An infrared switch with an M18 × 1 barrel must look forward over the nose of a small robot. The bracket stands on the robot's plate, on two M3 screws 14.5 mm apart across the robot; their middle, on the plate's top, is the datum. The screws come up from below and end 5 mm above the plate. Two ring nuts, 23 mm across and 7.5 mm long, lock the barrel from both sides. To the right a row of plugs ends 9.6 mm from the datum, between 11 and 14 mm ahead of it, and stands 12.7 mm high. The switch and its nuts weigh 11 g, but a pupil's hand may push on the lens with 10 N. Build 200 a year.

A foot and an upright are enough, so it is one strip of 2 mm acrylic, laser-cut flat and bent hot over a form with an inner radius of 2 mm. The upright stands ahead of the screws.

The barrel's height comes from the front ring nut, which reaches past the row of plugs. With the axis 20 mm above the plate, the nut clears the plugs' top corner by at least √(9.6² + 7.3²) − 11.5 = 0.6 mm. At 17 mm it would hit them. The rear nut's lowest point stays 3.5 mm above the screws' ends.

The hole is 18.3 mm, to clear the thread. The top is rounded about it at 13 mm radius, so 3.85 mm of acrylic surrounds the hole and each nut bears fully.

A push of 10 N gives up to 200 N·mm at the screws. Between their holes and the edges 19.4 × 2 mm remains, or 12.9 mm³, so the stress is 15 MPa, well within what acrylic takes briefly.

The part in build123d (millimetres):

```python
"""Sensor bracket. z up from the deck, x and y from the middle of its two screws."""

from build123d import *

UP = (Align.CENTER, Align.CENTER, Align.MIN)
M3_CLEAR = 3.3
BRACKET_PITCH = 14.5
BRACKET_W, BRACKET_T, BRACKET_BEND_R, BRACKET_BACK, BRACKET_FRONT, BRACKET_BORE = 26, 2, 2, 5.8, 7.2, 18.3
BRACKET_CORNER_R = 0.5
EYE_H = 20  # the sensor's axis over the deck


def outline(points):
    """A face through the points, whichever way they run."""
    area = sum(a[0] * b[1] - b[0] * a[1] for a, b in zip(points, points[1:] + points[:1]))
    return Face(Wire.make_polygon(points if area > 0 else points[::-1]))


back = BRACKET_T - BRACKET_FRONT
with BuildPart() as bracket:
    with BuildSketch(Plane.YZ) as side:
        add(outline([(BRACKET_BACK, 0), (BRACKET_BACK, BRACKET_T), (back, BRACKET_T), (back, EYE_H), (-BRACKET_FRONT, EYE_H), (-BRACKET_FRONT, 0)]))
        fillet(side.vertices().sort_by_distance((back, BRACKET_T, 0))[0], BRACKET_BEND_R)
        fillet(side.vertices().sort_by_distance((-BRACKET_FRONT, 0, 0))[0], BRACKET_BEND_R + BRACKET_T)
    extrude(amount=BRACKET_W / 2, both=True)
    fillet(bracket.edges().filter_by(Axis.Z).group_by(Axis.Y)[-1], BRACKET_CORNER_R)
    with Locations(Plane((0, back, EYE_H), z_dir=(0, -1, 0))):
        Cylinder(BRACKET_W / 2, BRACKET_T, align=UP)
        Cylinder(BRACKET_BORE / 2, BRACKET_T, align=UP, mode=Mode.SUBTRACT)  # clears M18 x 1
    with GridLocations(BRACKET_PITCH, 1, 2, 1):
        Cylinder(M3_CLEAR / 2, BRACKET_T, align=UP, mode=Mode.SUBTRACT)

result = bracket.part
```
